Eight M4 cap screws on a 65 mm circle clamp a welding torch's mount to a robot through an insulating laminate ring, 73.6 mm outside and 50 mm inside, and each pulls with 5.5 kN. Something must lie between the 7 mm screw heads and the laminate to spread that load, for a direct bearing would crush it; the space above the laminate is 10 mm high, of which the heads take 4 mm, inside a metal housing of 74 mm bore that must stay insulated from the screws. A torch cable fitting 40 mm across passes through the middle, and 1,000 pieces are wanted a year.

Directly under a head the laminate would see 5,500/25 mm² = 220 MPa. A continuous steel ring 72 mm outside and 54 mm inside has about 1,550 mm² of face after its holes and chamfers, so the total of 44 kN averages 28 MPa. The pressure is higher close to each screw. 42CrMo4 keeps the heads from sinking in.

The outside just covers the outer edge of the heads and leaves 1 mm of air to the housing. The ring touches the screws, and a larger one could bridge the insulation. Holes of 4.2 mm leave little play, so the screws themselves keep it centred.

At 3 mm thick, ring and heads together take 7 of the 10 mm. It is a plain turned ring, cut from tube and drilled in a jig.

CAD program (FreeCAD, mm):

```python
"""Pressure ring. Heights count from the centre of the robot's wrist: the laminate's top lies at z = 126, and the screw heads sit at 129."""

import math
import FreeCAD as App
import Part
from FreeCAD import Vector


def polar(radius, angle):
    return radius * math.cos(math.radians(angle)), radius * math.sin(math.radians(angle))


def circle_of(count, diameter, start=0):
    return [polar(diameter / 2, start + 360 * k / count) for k in range(count)]


def turned(profile):
    """A profile of (radius, height) revolved about the z axis."""
    points = [Vector(r, 0, z) for r, z in profile]
    face = Part.Face(Part.makePolygon(points + points[:1]))
    return face.revolve(Vector(0, 0, 0), Vector(0, 0, 1), 360)


TOOL_SPOTS = circle_of(8, 65, 22.5)
FOOT_TOP = 123
PRESSURE_X, HEAD_X = FOOT_TOP + 3, FOOT_TOP + 6

# The square corners get a lead-in chamfer
outside, inside, edge = 72 / 2, 54 / 2, 0.3
PRESSURE_RING = [
    (outside - edge, PRESSURE_X),
    (outside, PRESSURE_X + edge),
    (outside, HEAD_X - edge),
    (outside - edge, HEAD_X),
    (inside + edge, HEAD_X),
    (inside, HEAD_X - edge),
    (inside, PRESSURE_X + edge),
    (inside + edge, PRESSURE_X),
]
PRESSURE_RING_CUTS = [Part.makeCylinder(4.2 / 2, 3.5, Vector(x, y, PRESSURE_X)) for x, y in TOOL_SPOTS]

result = turned(PRESSURE_RING).cut(PRESSURE_RING_CUTS)
Part.show(result)
```
